Grippers bolt to the end of a palletizing robot through this part, 300 a year, and their face must follow ISO 9409-1-50-4-M6: four M6 on Ø50, a Ø31.5 pilot and a Ø6 dowel. On the other side, the datum, the last joint is Ø110, with a Ø44 spigot 4 mm long, a Ø4 dowel on Ø89, and twelve M4 screws on Ø89 that come from the joint and reach 7 mm in. Between the two sits a Ø42 circuit board with two M2.5 screws 32 mm apart; it needs up to 8 mm of height beyond the spigot. An M8 sensor socket on the side is wired to it. Gripper and carton weigh 30 kg, and the joint turns them with up to 200 N m. Dust and splashes occur.

Everything but the holes and the socket's small flat is round, so the flange is turned from 6061-T6 bar, then drilled, tapped and given its flat on the mill.

The joint's side has a Ø44 recess 12 mm deep: 4 mm for the spigot and 8 mm for the board, which is screwed to its floor. The Ø110 rim is also 12 mm thick. The M4 threads with their drill points go almost 11 mm deep, so they stay blind and let no water in.

Below the rim the body narrows to Ø91. The standard has Ø63 there, so a gripper that centres on the outside does not fit. The total length of 29 mm comes from the tool's side: the M6 holes are about 13 mm deep with their points, and 4 mm of metal remain between them and the level of the board's floor.

The socket's M8 thread enters from the side, 19 mm from the datum. A 6.8 mm hole leads from it to a central Ø20 bore, where the wires come up to the board. This bore is open toward the tool, so splashes reach the board unless the gripper closes it. Our gripper's stem is solid and does so; a gripper with an open middle needs a cover plate there.

The socket's height is set by the pilot, whose floor lies at 23 mm from the datum. The 6.8 mm hole reaches down to 22.4 mm, which leaves 0.6 mm of metal; with the socket only 2 mm lower, the hole would cut 1.4 mm into the pilot. On the round Ø91 body the socket's flat Ø12 collar would leave gaps of 0.4 mm at its sides, where splashes get in. It therefore sits on a milled flat, Ø13 and 0.5 mm deep. The flat ends 0.5 mm short of the rim, so the socket can hardly go higher.

The part in build123d (millimetres):

```python
"""Tool flange."""

import math
from types import SimpleNamespace as Sizes
from build123d import *

SEAM_GAP = 1
PLATE = 9
PCB = 1.6
BEARING_WIDTH = 7
UPPER_PILLAR = 12
SEAL = Sizes(lip=0.15, land=2.5, width=3, depth=1, play=0.6)  # the seam's dust ring: its lip's preload, and its groove; the reducer has its own grease seals
WINDING = 5


def joint_size(**given):
    """One size of joint. Its axis is z, the output at -z, the cap at +z, the branch along +x."""
    j = Sizes(**given)
    j.r = j.d / 2
    j.face_z = -j.seam - SEAM_GAP
    j.gear_z = j.face_z + j.flange
    j.bulkhead_z = j.gear_z + j.gear_length
    j.carrier_z = j.bulkhead_z + j.bulkhead
    j.stator_z = j.carrier_z + j.floor + j.fix.d + 2
    j.plate_z = j.stator_z + j.stator_length + 3
    j.stack_z = j.stator_z + j.stator_length - WINDING
    j.brake_z = j.plate_z + PLATE
    j.reader_z = j.brake_z + j.brake_length + 8
    j.drive_z = j.reader_z + PCB + UPPER_PILLAR
    j.tube_end_z = j.drive_z + 4
    j.nose_z = j.gear_z + 5
    j.bearing_z = (j.carrier_z + j.floor - BEARING_WIDTH, j.plate_z - 2)
    j.key_z = (j.nose_z + 7, j.brake_z + j.brake_length / 2)
    j.skirt_d = j.gear_d + 3
    j.flange_d = j.skirt_d - 2 * SEAL.play
    j.lugs = [(x0 + j.lug_r * math.cos(math.radians(a)), side * j.lug_r * math.sin(math.radians(a)), j.cap - depth, side * a)
              for x0, a, depth in ((0, 28, j.shallow), (-j.bulge, 133, j.deep)) for side in (1, -1)]
    return j


def screws_on(circle, count, d, length):
    return Sizes(circle=circle, count=count, d=d, length=length)


WRIST = joint_size(
    name="Wrist", d=110, bulge=27, seam=75, cap=97, branch=77, step=42, blend=12, crown=12, deep=60, shallow=21, slope=(-35, 22),
    wall=5, cap_wall=2.5, lug_r=47.5, small=3, branch_flange=12, mouth=44, flange=8, dowel=4, bulkhead=7, pilot=48, floor=7,
    gear_d=98, gear_length=29, ring_length=20, spline_d=75, roller=3, flex_d=64, size=25, ratio=100, gear_grams=1100,
    out=screws_on(89, 12, 4, 35), fix=screws_on(60, 12, 4, 20), link=screws_on(58, 8, 5, 20),
    carrier_d=84, stator_d=70, stator_bore=44, stator_length=28, hub=32, watts=400, motor_torque=1.1, lead=2.5, stator_grams=380,
    shaft=25, bearing_d=37, bearing="6805", tube=18, tube_bore=16, brake_d=62, brake_length=20, brake_torque=1.5, drive_d=84, amps=20,
    rated=87, peak=200, speed=180)
TOOL_FLANGE = Sizes(rim=12, length=29, d=91, circle=50, pilot=31.5, room=12, board_screws=32)  # ISO 9409-1-50-4-M6
G_EIGHTH, G_QUARTER = 9.73, 13.16  # ISO 228 G1/8 and G1/4
DOWN = (Align.CENTER, Align.CENTER, Align.MAX)
PITCH = {2.5: 0.45, 3: 0.5, 4: 0.7, 5: 0.8, 6: 1, 8: 1.25, 10: 1.5, 16: 2, G_EIGHTH: 0.907, G_QUARTER: 1.337}
DRILL_POINT = math.tan(math.radians(20))


def outline(points, plane=Plane.XY):
    """A closed outline; a third number rounds that corner."""
    with BuildSketch(plane) as sketch:
        Polygon(*[p[:2] for p in points], align=None)
        for x, y, radius in (p for p in points if len(p) == 3):
            fillet(sketch.vertices().sort_by_distance((x, y, 0))[0], radius)
    return sketch.sketch


def section(points, edge=0.5):
    """Half the section of a round piece, as (radius, z), with lead-in chamfers on its square outside corners."""
    turn = math.copysign(1, sum(a[0] * b[1] - a[1] * b[0] for a, b in zip(points, points[1:] + points[:1])))
    corners = []
    for before, p, after in zip(points[-1:] + points, points, points[1:] + points[:1]):
        a, b = (Vector(q[0] - p[0], q[1] - p[1]) for q in (before, after))
        square = abs(a.normalized().dot(b.normalized())) < 0.01 and a.cross(b).Z * turn < 0
        if edge and square and len(p) == 2 and p[0] > 0 and min(a.length, b.length) > 2.2 * edge:
            corners += [(p[0] + v.normalized().X * edge, p[1] + v.normalized().Y * edge) for v in (a, b)]
        else:
            corners.append(p)
    return outline(corners, Plane.XZ)


def around(circle, count, z=0, start=None):
    """Places on a bolt circle; the first lies half a step off +x unless start says otherwise."""
    start = 180 / count if start is None else start
    return [Rot(0, 0, start + 360 * k / count) * Pos(circle / 2, 0, z) for k in range(count)]


def facing(origin, z_dir, x_dir=None):
    return Location(Plane(origin=origin, z_dir=z_dir, x_dir=x_dir))


FLIP = Rot(180, 0, 0)


def drill(places, d, depth):
    """Plain holes, or tapped holes right through, down from each place."""
    with Locations(*places):
        Cylinder(d / 2, depth, align=DOWN, mode=Mode.SUBTRACT)


def blind(places, d, depth, tapped=True):
    """Blind holes that end in the drill's point; under a thread the core hole runs on for three pitches."""
    core, bottom = (round(d - PITCH[d], 1) / 2, -depth - 3 * PITCH[d]) if tapped else (d / 2, -depth)
    steps = [(d / 2, -depth), (core, -depth)] if tapped else []
    with BuildPart() as hole:
        revolve(section([(0, 0), (d / 2, 0), *steps, (core, bottom), (0, bottom - core * DRILL_POINT)], 0), Axis.Z)
    with Locations(*places):
        add(hole.part, mode=Mode.SUBTRACT)


def dowel_place(j, z=0):
    return Pos(j.out.circle / 2, 0, z)


TOOL_SOCKET = facing((0, -TOOL_FLANGE.d / 2, -TOOL_FLANGE.rim - 7), (0, -1, 0))  # its hole passes 0.6 mm above the pilot's floor
TOOL_BOARD_SCREWS = [Pos(side * TOOL_FLANGE.board_screws / 2, 0, 0) for side in (-1, 1)]

t, j = TOOL_FLANGE, WRIST
with BuildPart() as part:
    revolve(section([(j.mouth / 2, 0), (j.r, 0), (j.r, -t.rim), (t.d / 2, -t.rim), (t.d / 2, -t.length), (t.pilot / 2, -t.length), (t.pilot / 2, 6 - t.length),
                     (10, 6 - t.length), (10, -t.room), (j.mouth / 2, -t.room)]), Axis.Z)
    blind(around(j.out.circle, j.out.count), j.out.d, 8.2)
    blind([dowel_place(j)], j.dowel, 8, tapped=False)
    blind([Pos(0, 0, -t.room) * p for p in TOOL_BOARD_SCREWS], 2.5, 6)
    blind([FLIP * p for p in around(t.circle, 4, t.length)], 6, 9)
    blind([FLIP * Pos(t.circle / 2, 0, t.length)], 6, 7, tapped=False)
    drill([TOOL_SOCKET], 13, 0.5)  # milled flat for the socket's collar
    drill([TOOL_SOCKET], 8, 8)
    drill([TOOL_SOCKET], 6.8, t.d / 2 - 5)

result = part.part
```
